The alumina insulator of a high-voltage capacitor can chip when a technician knocks it in a cabinet. One guard is wanted for each end, 600 a year.

Zero is the insulator's end face, measured along the ceramic:
- The ceramic is 174 mm in diameter, with a 1 mm chamfer at its end.
- A half-round groove of 2 mm radius runs round it, centred 6 mm from the end.
- A copper tube 164 mm in diameter continues from the end face.
- The guard must stay within 200 mm diameter and leave at least 90 mm of the 117 mm long ceramic bare between the two guards.
- It goes on and comes off by hand, over the finished capacitor.
- It stays put from 5 to 80 °C, next to 35 kV peak.

Silicone insulates, stands the heat and stretches, so the guard can hold itself on. It is compression moulded in a small tool whose core forms the inside.

Moulded to 170.5 mm inside, it stretches 2% onto the 174 mm ceramic and then measures about 180 mm outside. At 80 °C the rubber outgrows the ceramic by about 2.5 mm, which uses up most of the 3.5 mm of grip. A bead of 2 mm radius, centred 6 mm from the lip, therefore sits in the groove and holds when the grip slackens. Peeling the bead off the core takes only 2.4% of stretch.

The wall is 3.25 mm thick. A 3 mm lip turns in over the end face and covers the corner. The ring is 13 mm high, so it takes 10 mm of ceramic at each end and leaves 97 mm bare. The outer edges are rounded to 1 mm.

The model, in build123d:

```python
"""Edge ring. z = 0 is the outer face of its lip; the insulator's end face lies at z = 3, and the ceramic runs upward from there."""

from build123d import *

CERAMIC_D = 174
EDGE_D, EDGE_H, EDGE_BORE, EDGE_LIP, EDGE_R = 177, 13, 164.5, 3, 1
EDGE_GRIP = 3.5  # the ring is drawn as moulded; stretched on by 2%, it measures 180
BEAD_R, BEAD_H = 2, 6  # a bead in the ring lies in a groove of the ceramic, and holds when heat slackens the grip
CUT = Mode.SUBTRACT


def ring(outer, inner, z, height, mode=Mode.ADD):
    """Extrudes a ring, or a disc if inner is 0, upward from z."""
    with BuildSketch(Plane.XY.offset(z)) as plan:
        Circle(outer / 2)
        if inner:
            Circle(inner / 2, mode=CUT)
    extrude(plan.sketch, height, mode=mode)


def rims(piece, *places):
    """The circular edges at each (diameter, z)."""
    return [e for e in piece.edges().filter_by(GeomType.CIRCLE)
            if any(abs(2 * e.radius - d) + abs(e.arc_center.Z - z) < 0.001 for d, z in places)]


with BuildPart() as p:
    ring(EDGE_D, EDGE_BORE, 0, EDGE_H)
    ring(CERAMIC_D - EDGE_GRIP, 0, EDGE_LIP, EDGE_H, CUT)
    fillet(rims(p, (EDGE_D, 0), (EDGE_D, EDGE_H)), EDGE_R)
    with Locations((0, 0, EDGE_LIP + BEAD_H)):
        Torus((CERAMIC_D - EDGE_GRIP) / 2, BEAD_R)

result = p.part
```
